- Spring that closes a pivoted jaw on a lift head, so that a microplate is clamped with about 6 N.
- Datum: the head's flat top and the M3 screw nearer the jaw. A second M3 screw sits 11 mm further from the jaw. Both have 5.7 mm heads and also hold the head down.
- The head's bar is 8 mm wide.
- Jaw: pin 50 mm from the datum screw. Its toe, 6 mm wide, is pressed from above 39 to 40.5 mm from that screw, about 10 mm from the pin. The plate touches the jaw 10.7 mm above the pin.
- Toe height: 3 mm above the head with the jaw open, 1.4 mm less when gripping, 2.1 mm less when shut empty.
- The plate's underside is 5.5 mm above the head; the jaw's nose comes within 49 mm of the datum screw.
- Gets wet with samples and 70% ethanol.
- 300 a year.

For 6 N on the plate the toe needs 6 x 10.7/10 = 6.4 N. A flat leaf under the two existing screws gives this within the 5.5 mm below the plate, where a coil would have little height.

The strip is 0.6 x 7.5 mm, just inside the 8 mm bar. From screw head to toe it is free over 37 mm, so its rate is 3 x 190,000 x 0.135/37³ = 1.5 N/mm, and 6.4 N takes 4.3 mm of deflection. The leaf is drawn as fitted; when free it is bent 14 degrees further, which supplies that preload.

With the jaw open the load rises to about 8.5 N, and 8.5 x 37/0.45 = 700 MPa. Soft stainless would stay bent, so it is hard 301 spring strip, laser cut and bent.

Two bends of 2.5 mm inside radius step the free end up 3 mm. It can then follow the toe down 2.1 mm without touching the head. The end reaches 1 mm past the toe.

The model, in build123d:

```python
"""Lift leaf, as fitted. The head's flat top is at z = 173 and the datum screw at y = -7; the jaw lies toward +y."""

from build123d import *

REST_Z = 178.5
SEAT_DROP = 5.5
SEAT_Z = REST_Z - SEAT_DROP
HEAD_SCREWS = [(0, -7), (0, -18)]
LEAF_T = 0.6
LEAF_W = 7.5
LEAF_R = 2.5
LEAF_Z = SEAT_Z + 3
LEAF = [(-23, SEAT_Z), (3, SEAT_Z), (9, LEAF_Z), (34.5, LEAF_Z)]
CLEAR = {2.5: 2.7, 3: 3.4, 4: 4.5, 5: 5.5}


def holes(plane, points, d, depth=None, sink=None):
    with Locations(plane), Locations(*points):
        CounterSinkHole(d / 2, sink / 2, depth, 90) if sink else Hole(d / 2, depth)


def strip(points, t, r):
    """The section of a bent sheet along the unrounded corners `points`, with its thickness to their left."""
    with BuildSketch() as section:
        with BuildLine():
            Polyline(*points)
            offset(amount=t, side=Side.LEFT, kind=Kind.INTERSECTION)
        make_face()
        corners = [section.vertices().sort_by_distance(p)[:2] for p in points[1:-1]]
        for (a, b), (p, q, s) in zip(corners, zip(points, points[1:], points[2:])):
            left = (Vector(q) - p).cross(Vector(s) - q).Z > 0
            for v, radius in ((a, r + t * left), (b, r + t * (not left))):
                fillet(section.vertices().sort_by_distance(v)[0], radius)
    return section.sketch


with BuildPart() as leaf:
    extrude(Plane.YZ * strip(LEAF, LEAF_T, LEAF_R), LEAF_W / 2, both=True)
    fillet(leaf.edges().filter_by(Axis.Z), 1)
    holes(Plane.XY.offset(SEAT_Z), HEAD_SCREWS, CLEAR[3])

result = leaf.part
```
